- Closes the top of one half of a sheet-steel drum around a robot's base, against sawdust and offcuts. Both halves take the same lid.
- Drum half: 485 mm outside radius, 2 mm wall, 179.6° of arc, centred on +x. Its top edge is the height datum.
- Above: the turning column's underside, at +10 mm.
- Inside: a turning flange, 560 mm in diameter, passes through the lid's level.
- A fixed post of 20 mm diameter stands at x = 402, y = −105 mm in one of the halves and ends at +4 mm.
- Each half, with its lid on, is pushed in level towards the axis.
- No load but its own weight.
- 1,200 a year.

A flat half ring of 2 mm S235 matches the drum's wall, so the two weld together easily, and it leaves 8 mm below the column. Laser cutting gives the whole outline in one step and needs no die.

The outer edge follows the drum at 485 mm and the arc is the same 179.6°, so the halves don't jam where they meet. The inner edge has a radius of 290 mm, 10 mm clear of the turning flange.

The post decides the one odd feature. A round hole would have to drop over it, but the half arrives sideways. So a slot 26 mm wide runs from the inner edge out to x = 415 mm, and the lid slides past the post with 3 mm on either side. The lid on the other half has the slot too. It lets in a little dust there, but saves a second part and any mix-up.

CAD program (FreeCAD, mm):

```python
"""Drum lid."""

import FreeCAD as App
import Part
from FreeCAD import Vector


def oblong(x0, x1, y0, y1, z0, z1, radius):
    """An upright block with its four vertical edges rounded."""
    block = Part.makeBox(x1 - x0, y1 - y0, z1 - z0, Vector(x0, y0, z0))
    upright = [e for e in block.Edges if e.BoundBox.ZLength > (z1 - z0) / 2]
    return block.makeFillet(radius, upright)


DRUM_R = 485
DRUM_SHEET = 2
NOTCH_POST_AT = (-402, 105)
DRUM_ARC = 179.6
DRUM_LID_BORE = 580

ORIGIN = Vector(0, 0, 0)
Z_AXIS = Vector(0, 0, 1)

section = Part.Face(Part.makePolygon([
    Vector(DRUM_LID_BORE / 2, 0, 0),
    Vector(DRUM_R, 0, 0),
    Vector(DRUM_R, 0, DRUM_SHEET),
    Vector(DRUM_LID_BORE / 2, 0, DRUM_SHEET),
    Vector(DRUM_LID_BORE / 2, 0, 0),
]))
section.rotate(ORIGIN, Z_AXIS, -DRUM_ARC / 2)
lid = section.revolve(ORIGIN, Z_AXIS, DRUM_ARC)

notch = oblong(-13, 200, -13, 13, 0, DRUM_SHEET, 12)  # for the notch post
notch.translate(Vector(*NOTCH_POST_AT, 0))
notch.rotate(ORIGIN, Z_AXIS, 180)

result = lid.cut(notch)
Part.show(result)
```
